The upright tubes of a black garden plant rack end at hand height and need an ornamental top that keeps rain out. The rack uses six, so 120,000 are made a year.

- The tube is 10 mm outside and 7.6 mm inside, cut square. It is seam welded, and a little of the seam may stand proud in the bore.
- The top must centre itself on the tube and be fixed for good, ready for a coating oven at 190 °C.
- It must cover the tube's cut edge.
- Nothing sharp: hands and sleeves brush past it.
- It may rise 20 mm at most above the tube's end and be up to 18 mm across.

A ball is the plainest shape with no edge to catch a sleeve. Mine is 14 mm across, on an 11 mm collar that overhangs the tube by 0.5 mm all round and hides its cut edge. The top stands 14.5 mm above the tube.

Below the collar is a 1.5 mm nose, tapering from 7.5 to 6.7 mm. The narrow end enters the 7.6 mm bore even with a raised seam, and the cone then centres the piece. The nose tip and the collar's lower edge have 0.4 mm radii.

At this volume I cold head it from C10C wire. The ball is widest at its middle and narrows toward the collar, so dies that part at the middle release it without an undercut. The piece is solid steel and is resistance welded to the tube's end, which closes the top and stands the oven.

The part in FreeCAD (millimetres):

```python
"""Finial. Ball, collar and nose; the collar sits on the tube's end at z = 0."""

import FreeCAD as App
import Part
from FreeCAD import Vector

TUBE_D = 10
BALL_D, COLLAR_D = 14, 11
BALL_RISE = 7.5                  # tube end to the ball's centre
NOSE_D, NOSE_L = (7.5, 6.7), 1.5
FINIAL_EDGE_R = 0.4

nose = Part.makeCone(NOSE_D[1] / 2, NOSE_D[0] / 2, NOSE_L, Vector(0, 0, -NOSE_L))
collar = Part.makeCylinder(COLLAR_D / 2, BALL_RISE)
ball = Part.makeSphere(BALL_D / 2, Vector(0, 0, BALL_RISE))
finial = collar.fuse(ball).fuse(nose).removeSplitter()

# the nose's tip and the collar's lower rim
rims = [
    e for e in finial.Edges
    if not e.Degenerated
    and isinstance(e.Curve, Part.Circle)
    and e.Curve.Center.z < BALL_RISE / 4
    and (e.Curve.Radius > TUBE_D / 2 or e.Curve.Center.z < -NOSE_L / 2)
]
finial = finial.makeFillet(FINIAL_EDGE_R, rims)

result = finial
Part.show(result)
```
